A camera mast is braced by a sloping strut, and this part ties the strut's foot to a level beam. Both are 30 mm slot profiles with flush outer faces; their other faces lie against a chassis and can't be reached. Take as datum the point where the strut's centre line meets the beam's top: the strut rises from there at 60°, and the beam's slot runs 15 mm below. The beam ends 44 mm behind the datum, on the side away from the strut's lean. Slots take M6 nuts. A 100 N push at the top camera puts about 560 N along the strut, either way. One a year.

With only one face free, the joint is a single flat plate over both slots. Two screws in each profile keep it from turning: on the beam at −22 and 60 mm from the datum, on the strut at 50 and 85 mm along its line.

Sheet aluminium 3 mm thick is enough. At the outer strut screw the plate is about 41 mm wide, less a 6.6 mm hole, so even the full 560 / (34 × 3) gives only about 5.5 MPa. Each strut screw carries 280 N.

The outline follows the profiles: its rounded back corner stops about 5 mm short of the beam's end and its lower edge 1 mm above the beam's underside, with 4 mm corner radii. It is laser-cut and deburred, and needs no bend or coating.

CAD program (build123d, mm):

```python
"""Foot gusset."""

from functools import cache
from math import cos, radians, sin
from build123d import *

X, Y, Z = Vector(1, 0, 0), Vector(0, 1, 0), Vector(0, 0, 1)
CUT = Mode.SUBTRACT
CLEAR = {2: 2.4, 3: 3.4, 4: 4.5, 5: 5.5, 6: 6.6, 8: 9, 10: 11, 12: 13.5}
PROFILE = 30
CROSS_ANGLE = 60
GUSSET_T = 3
STRUT_SCREWS = (50, 85)


def aim(point, z_dir, x_dir=None):
    """The place whose z axis points along z_dir."""
    return Plane(Vector(point), x_dir=x_dir, z_dir=z_dir).location


def polar(r, angle, z=0):
    return Vector(r * cos(radians(angle)), r * sin(radians(angle)), z)


def outline(points, plane=Plane.XY):
    """A sketch through corners (u, v), or (u, v, radius) where they are round."""
    with BuildSketch(plane) as sketch:
        Polygon(*[p[:2] for p in points], align=None)
        for u, v, r in (p for p in points if len(p) == 3 and p[2]):
            fillet(sketch.vertices().sort_by_distance((u, v, 0))[0], r)
    return sketch.sketch


def slab(points, along, span, mode=Mode.ADD):
    """Extrudes an outline over a span of an axis; its corners are (y, z), (x, z) or (x, y)."""
    plane = {"x": Plane.YZ.offset(span[0]), "y": Plane.XZ.offset(-span[0]), "z": Plane.XY.offset(span[0])}[along]
    extrude(outline(points, plane), span[1] - span[0], dir={"x": X, "y": Y, "z": Z}[along], mode=mode)


def rods(d, points, along, length, mode=Mode.ADD):
    with Locations(*[aim(p, along) for p in points]):
        Cylinder(d / 2, length, align=(Align.CENTER, Align.CENTER, Align.MIN), mode=mode)


def holes(d, points, along, depth):
    rods(d, points, along, depth, CUT)


def strut_points(angle, way):
    """Screws along a strut from its end, which is the origin."""
    return [tuple(polar(way * s, angle))[:2] for s in STRUT_SCREWS]


FOOT_GUSSET_SCREWS = [(x, -PROFILE / 2) for x in (-22, 60)]


@cache
def make_foot_gusset():
    tip, across = polar(STRUT_SCREWS[1] + 16, CROSS_ANGLE), polar(14, CROSS_ANGLE + 90)
    with BuildPart() as gusset:
        slab([(-42, -29, 4), (76, -29, 4), (*tuple(tip - across)[:2], 4), (*tuple(tip + across)[:2], 4)], "z", (0, GUSSET_T))
        holes(CLEAR[6], FOOT_GUSSET_SCREWS + strut_points(CROSS_ANGLE, 1), Z, GUSSET_T)
    return gusset.part


result = make_foot_gusset()
```
